To save its leads from twisting, a lamp's stem must stop short of a full turn in its housing, after at least 300 degrees. On the stem, an M10 x 1 thread with two flats 8.4 mm apart rises from a 12 mm shoulder. A nut 14 mm across flats tightens this piece on that shoulder, and turning the lamp must never loosen the nut. From below, a wave spring of 13 mm bore and 18 mm outside presses on it with 90 N. The housing has a fixed rib that starts 10.6 mm from the stem's axis and runs out to 16.5 mm, with flanks made for a stop 4 mm wide, which lies flat on either one when its middle is 14.5 degrees from the rib's. A hand can push against the end of travel with 0.8 N·m. 300,000 are used each year, indoors.

A flat steel stamping serves as spring seat, key and stop at once. Galvanised sheet needs no later plating for a dry place, and one compound die pierces and blanks it.

The hole has two flats 8.7 mm apart, so the washer turns with the stem and no turning force reaches the nut. It still seats on the 12 mm shoulder.

The rim is 20 mm across. That covers the 18 mm spring and clears the rib by 0.6 mm. A tab 4 mm wide reaches out to 14.5 mm and overlaps the rib by 3.9 mm. It lies flat on either flank, and the turn between them is 331 degrees.

At 0.8 N·m the rib pushes with about 64 N at 12.5 mm radius. With 2.5 mm of lever to the rim and 2.5 mm of thickness, the tab's root sees 160 / 6.7 = 24 MPa, low for steel.

CAD program (FreeCAD, mm):

```python
"""Stop washer."""

import FreeCAD as App
import Part
from FreeCAD import Vector

THREAD = 10
FLATS = 8.4
STOP_T = 2.5
STOP_D = 20
STOP_TAB = 4
STOP_REACH = 14.5


def stop_outlines():
    """The stop washer's rim with its tab, and its keyed hole."""
    disc = Part.makeCylinder(STOP_D / 2, STOP_T)
    tab = Part.makeBox(STOP_TAB, STOP_REACH, STOP_T, Vector(-STOP_TAB / 2, 0, 0))
    rim = disc.fuse(tab).removeSplitter()
    corners = [
        e
        for e in rim.Edges
        if e.BoundBox.ZLength > STOP_T / 2 and e.CenterOfMass.y > 1
    ]
    rim = rim.makeFillet(0.6, corners)

    hole = Part.makeCylinder(THREAD / 2 + 0.15, STOP_T).common(
        Part.makeBox(
            FLATS + 0.3, STOP_D, STOP_T, Vector(-(FLATS + 0.3) / 2, -STOP_D / 2, 0)
        )
    )
    return rim, hole


rim, hole = stop_outlines()
result = rim.cut(hole)
Part.show(result)
```
